- A feed dial, 205 mm across, turns on the front of a grinder's feed box. This sleeve is its journal. It also passes on the clamping force when a knob locks the dial to its gear.
- Datum: the box's front face. A 24 mm bore runs 17.8 mm back from it, through cast iron.
- A 16 mm shaft passes through the sleeve. Its head pulls the gear against the sleeve's rear end, and the knob presses the dial against the front end.
- The knob must not clamp the gear against the box.
- The dial's seat lies in a recess, 40 mm across and 3 mm deep, in its back. The dial's rim should clear the box by 1 mm.
- Dial, gear, shaft and knob weigh about 5.5 kg.
- Up to 285 rpm in rapid travel.
- 60 a year.

Everything the knob clamps turns together, so the sleeve must stay free in the box however hard the knob is tightened. Its journal is therefore 18.2 mm long in a bore of 17.8 mm. That leaves 0.4 mm of end float, and neither gear nor flange can be clamped against the iron.

The journal is 23.96 mm across. The weight presses on it with only 54 N / (24 x 17.8 mm) = 0.13 MPa, so it can run directly in the cast iron, but not dry. In rapid travel it rubs at pi x 24 mm x 285 / 60 s = 0.36 m/s, and a plain journal has no room for grease. So a groove 3 mm wide and 1 mm deep runs round the middle of the journal, packed with grease at assembly. On the 14.8 mm of bore that still bear, the pressure is only 0.15 MPa.

In front is a flange, 34 mm across and 4 mm thick. It enters the dial's 40 mm recess and holds the rim 4 - 3 = 1 mm off the box even with the dial pushed in. A flange of 3.8 mm would do so only in the middle of the end float; with the dial pushed in, it would leave 0.8 mm, 0.2 mm too little. The flange also gives the large dial a broad seat; without it, the dial would rest on a ring 4 mm wide and wobble more easily.

The sleeve is turned from C45, with the 16 mm bore reamed in the same chucking as the journal, so the two are concentric.

The part in OpenSCAD (millimetres):

```openscad
// Dial sleeve. z points forward, out of the box, whose front face lies at z = 30; z = 0 is the gear's rear face.

$fn = 96;

RUN = 0.04;
LEAD_IN = 0.5;
eps = 0.01;

start = 12;
neck_d = 24 - RUN;
neck_end = 30.2;
groove_start = 19.6;  // holds grease, round the middle of the journal
groove_end = 22.6;
groove_depth = 1;
dial_d = 34;
dial_end = 34.2;  // keeps the dial's rim 1 mm off the box when the dial is pushed in
hole = 16;

// A bore about z, with a lead-in at both ends.
module led_bore(d, z0, z1) {
    r = d / 2;
    rotate_extrude()
        polygon([
            [0, z0 - eps],
            [r + LEAD_IN, z0 - eps],
            [r + LEAD_IN, z0],
            [r, z0 + LEAD_IN],
            [r, z1 - LEAD_IN],
            [r + LEAD_IN, z1],
            [r + LEAD_IN, z1 + eps],
            [0, z1 + eps]
        ]);
}

// The journal (neck) with its grease groove, and the flange that seats the dial (dial_d, dial_end), along z. Their free ends are chamfered.
module stepped() {
    r0 = neck_d / 2;
    r1 = dial_d / 2;
    rotate_extrude()
        polygon([
            [0, start],
            [r0 - LEAD_IN, start],
            [r0, start + LEAD_IN],
            [r0, groove_start],
            [r0 - groove_depth, groove_start],
            [r0 - groove_depth, groove_end],
            [r0, groove_end],
            [r0, neck_end],
            [r1, neck_end],
            [r1, dial_end - LEAD_IN],
            [r1 - LEAD_IN, dial_end],
            [0, dial_end]
        ]);
}

module sleeve() {
    difference() {
        stepped();
        led_bore(hole, start, dial_end);
    }
}

sleeve();
```
